The lower jaw of a talking robot head opens 20° about a sideways hinge; the hinge axis on the head's centre plane is the datum. It hangs outside a frame 58 mm wide, on two flanged bearings, 9 mm across and 4 wide, whose flanges end 30.4 mm from the centre. A servo's link pulls with up to 100 N on a 4 mm shoulder screw 23 mm behind and 4 mm below the axis, against a face 45 mm to the left. The jaw carries the lower teeth, 25 mm below the axis, on two screws 45 mm ahead and 18 mm apart. It also carries a 16 mm wide lip rocker on a 2 mm pin 63.5 mm ahead and 33 below, and a 3 mm magnet that takes along the chin of a 2.5 mm soft skin. The cord that works the rocker pulls with up to 34 N through a 1.9 mm plastic liner, which ends against the jaw 49.5 mm ahead, 41 below and 6 to the right. The throat behind the chin must stay free. Indoors, 50 a year.

Chin, hinges, tooth shelf and lever lie in three planes, which makes a natural print: PA12 powder, in one piece.

Two branches, 14 mm wide and 7.6 mm thick, run from the hinges to a thin chin shell that follows the inside of the skin. The bearings are glued into reamed seats with their flanges against the branches. Under the chin the shell ends early, on a slant, so that it swings clear of the throat.

The lever sits on the left branch and is 10 mm wide and 12 mm thick. At the hub's edge it sees 100 N × 16.3 mm / 200 mm³, about 8 MPa. Its pin screw goes into a brass M3 insert, because a thread in nylon would work loose under a load that keeps reversing.

A 5 mm shelf carries the teeth. From it hangs a post, 6 mm wide and 5 mm thick, with a seat for the liner's end and a 1 mm hole for the cord. At its root it sees 34 N × 11 mm / 25 mm³, about 15 MPa, a third of what printed PA12 bears. Two lugs hold the rocker's pin and leave the rocker 0.3 mm on each side. The magnet sits in a 1 mm deep seat on the chin.

CAD program (CadQuery, mm):

```python
"""Jaw. x points to the robot's left, -y ahead and z up; the hinge axis lies at y = -19, z = 42."""

import math
import cadquery as cq

GLUE_GAP = 0.1
HEAD = [(-11, 11, -77, -46, -60, 2, 2), (-8, 21, -85, -30, -54, 2, 2), (-2, 32, -89.5, -4, -43, 2, 2), (8, 44, -92, 28, -27, 2.05, 2), (20, 53, -93.5, 48, -13, 2.1, 2.1),
        (32, 59, -95, 55, -5, 2.2, 2.1), (48, 64.5, -95.5, 60, 1, 2.4, 2.1), (66, 68.5, -94.5, 68, 6, 2.6, 2.2), (92, 71, -93, 79, 9, 2.75, 2.3), (112, 73, -95, 83, 9, 2.7, 2.3),
        (135, 72, -95, 82, 6, 2.55, 2.3), (160, 66, -86, 73, 0, 2.4, 2.2), (180, 52, -67, 55, -4, 2.2, 2.1), (194, 30, -42, 28, -7, 2, 2), (198, 16, -26, 10, -8, 2, 2)]
SKULL_LEVELS = [-11, -10, -8.5, -6.5, -4, -1, 2.5, 6.5, *range(11, 67, 5), 72, 79, 86, 94, 102, 111, 121, 131, 141, 150, 158, 165, 171, 177, 182, 186.5, 190.5, 193.5, 196, 198]
SKIN, SKULL = 2.5, 2  # walls
BIG_ARM_TOP = 16
JAW_BEARING = (4, 9, 4, 10.3, 1, 0.4)
PLATE_X = 27
PLATE_T = 2
JAW_HINGE = (-19, 42)
JAW_PIN = (4, 38)
BRANCH_X, BRANCH_W, JAW_LEVER, JAW_SHELF = (30.4, 38), 14, (33, 10), 17  # the lever: x of its inner face, and its width
REAM = 0.02  # holes for the rocker's pin and the bearings are drawn this much small; they print smaller still, and are reamed to size
PRINT_GAP = 0.3  # on each side of a printed piece that slides or swings between two others
MAGNET = (3, 3)
MAGNET_SEAT = 1
BUTTON_BOSS = 9.2
LIP_PIVOTS = {"upper lip": (-84, 52), "lower lip": (-82.5, 9)}
TEETH_SCREWS = [(9, -64), (-9, -64)]
SIDES = (1, -1)  # the robot's left and right


def sin(degrees):
    return math.sin(math.radians(degrees))


def cos(degrees):
    return math.cos(math.radians(degrees))


def curve(rows, t):
    """The row at t, on smooth curves that pass through the rows and never overshoot them."""
    k = min(max(sum(r[0] <= t for r in rows) - 1, 0), len(rows) - 2)
    a, b = rows[k], rows[k + 1]
    h = b[0] - a[0]
    s = min(max((t - a[0]) / h, 0), 1)

    def slope(j, i):
        p, q = ((rows[n + 1][i] - rows[n][i]) / (rows[n + 1][0] - rows[n][0]) for n in (max(j - 1, 0), min(j, len(rows) - 2)))
        return 2 * p * q / (p + q) if p * q > 0 else 0

    return [(1 + 2 * s) * (1 - s) ** 2 * a[i] + s * (1 - s) ** 2 * h * slope(k, i) + s * s * (3 - 2 * s) * b[i] + s * s * (s - 1) * h * slope(k + 1, i) for i in range(1, len(a))]


def row_at(rows, z, inset):
    """The section at z of the surface that lies inset under that of the rows."""
    row = curve(rows, z)
    near = [(curve(rows, z + inset * sin(a)), inset * cos(a)) for a in range(-80, 81, 5)]
    row[:3] = min(r[0] - d for r, d in near), max(r[1] + d for r, d in near), min(r[2] - d for r, d in near)
    return row


def on_row(row, z, angle):
    """The point of a section at an angle from the front, toward +x."""
    half, front, back, mid, full_front, full_back = row
    s, c = sin(angle), cos(angle)
    n, depth = (full_front, mid - front) if c > 0 else (full_back, back - mid)
    k = (abs(s) ** n + abs(c) ** n) ** (-1 / n)
    return cq.Vector(half * s * k, mid - depth * c * k, z)


def surface(rows, z, angle, inset=0):
    """The plane that touches a sculpted body, inset under its surface; its y points uphill."""
    at = lambda dz, da: on_row(curve(rows, z + dz), z + dz, angle + da)
    along = (at(0, 0.5) - at(0, -0.5)).normalized()
    out = along.cross(at(0.5, 0) - at(-0.5, 0)).normalized()
    return cq.Plane(at(0, 0) - out * inset, along, out)


def sculpted(rows, levels, inset, count=18):
    """A smooth solid through sections at the levels."""
    angles = [180 * k / count for k in range(-count, count)]
    wires = []
    for z in levels:
        row = row_at(rows, z, inset)
        points = [on_row(row, z, a) for a in angles]
        edge = cq.Edge.makeSpline(points, periodic=True, parameters=list(range(len(points) + 1)))
        wires.append(cq.Wire.assembleEdges([edge]))
    return cq.Workplane(obj=cq.Solid.makeLoft(wires))


def rod(plane, d, start, end):
    """A cylinder along a plane's normal."""
    return cq.Workplane(plane).workplane(offset=start).circle(d / 2).extrude(end - start)


def block(x, y, z):
    """A box between two values on each axis."""
    return cq.Workplane("XY").box(x[1] - x[0], y[1] - y[0], z[1] - z[0], centered=False).translate((x[0], y[0], z[0]))


def head_levels(inset):
    return [HEAD[0][0] + inset + (z - HEAD[0][0]) * (1 - 2 * inset / (HEAD[-1][0] - HEAD[0][0])) for z in SKULL_LEVELS]


def head_body(inset):
    return sculpted(HEAD, head_levels(inset), inset)


def across(y, z):
    """A plane whose normal runs across the head."""
    return cq.Plane((0, y, z), (0, 1, 0), (1, 0, 0))


LINER_SEAT, CORD_HOLE, LINER_FLOOR = 2.1, 1, 1.5  # a liner stands on the floor of its seat, and only the cord goes through


def limb(a, b, wide, x):
    """A flat bar with round ends between two points (y, z), between two values of x."""
    dy, dz = b[0] - a[0], b[1] - a[1]
    return (
        cq.Workplane("YZ", origin=(min(x), 0, 0))
        .pushPoints([((a[0] + b[0]) / 2, (a[1] + b[1]) / 2)])
        .slot2D(math.hypot(dy, dz) + wide, wide, math.degrees(math.atan2(dz, dy)))
        .extrude(max(x) - min(x))
    )


ROCKER_HALF, ROCKER_PIN = 8, (2, 24)

JAW_FACE = PLATE_X + PLATE_T + BIG_ARM_TOP
JAW_STOP = (-6, -68, 1)  # where the lower lip's liner ends
CHIN_FACE = surface(HEAD, -0.5, 0, SKIN + 1)  # where the jaw's magnet stands, which takes the skin's chin along

inside, (lever_x, lever_w) = head_body(SKIN + 1.2), JAW_LEVER

# under the chin it ends early, so that it opens clear of the throat
outline = (
    cq.Workplane("YZ")
    .polyline([(-110, -20), (-78, -20), (-76, -6), (-62, 3), (-48, 14), (-48, 24), (-62, 24), (-74, JAW_SHELF), (-110, JAW_SHELF)])
    .close()
    .extrude(70, both=True)
)
jaw = head_body(SKIN + 0.3).intersect(outline).cut(head_body(SKIN + SKULL))

for side in SIDES:
    jaw = jaw.union(limb(JAW_HINGE, (-57, 14), BRANCH_W, (side * BRANCH_X[0], side * BRANCH_X[1])).intersect(inside))

jaw = (
    jaw.union(block((-50, 50), (-76, -58), (JAW_SHELF - 5, JAW_SHELF)).intersect(inside))
    .union(block((JAW_STOP[0] - 3, JAW_STOP[0] + 3), (JAW_STOP[1] - 2, JAW_STOP[1] + 3), (JAW_STOP[2] - 2.5, JAW_SHELF - 1)))
    .union(rod(CHIN_FACE, BUTTON_BOSS + 3, -2.5, 0).intersect(inside))
    .cut(block((-12.5, 12.5), (-110, -78), (5, 30)))
    .union(limb(JAW_HINGE, JAW_PIN, lever_w, (lever_x, JAW_FACE)))
    .union(rod(across(*JAW_HINGE), BRANCH_W, BRANCH_X[1], JAW_FACE))
)

pivot = LIP_PIVOTS["lower lip"]
for side in SIDES:
    jaw = jaw.union(limb(pivot, (-74, JAW_SHELF - 3), 5.5, (side * (ROCKER_HALF + PRINT_GAP), side * ROCKER_PIN[1] / 2)))

front = cq.Plane((JAW_STOP[0], JAW_STOP[1] - 2, JAW_STOP[2]), (1, 0, 0), (0, 1, 0))
jaw = (
    jaw.cut(rod(across(*pivot), ROCKER_PIN[0] + GLUE_GAP - REAM, -14, 14))
    .cut(rod(across(*JAW_HINGE), JAW_BEARING[1] + GLUE_GAP - REAM, -50, 50))
    .cut(rod(across(*JAW_PIN), 4, JAW_FACE - 7, 50))
    .cut(rod(front, CORD_HOLE, -1, 10))
    .cut(rod(front, LINER_SEAT, LINER_FLOOR, 10))
    .cut(cq.Workplane("XY", origin=(0, 0, 10)).pushPoints(TEETH_SCREWS).circle(1.7 / 2).extrude(JAW_SHELF - 10))
    .cut(rod(across(*pivot), 2.4, 12.4, 40))
    .cut(rod(CHIN_FACE, BUTTON_BOSS + 0.8, 0, 3))
    .cut(rod(CHIN_FACE, MAGNET[0] + GLUE_GAP, -MAGNET_SEAT, 1))
)

result = jaw
```
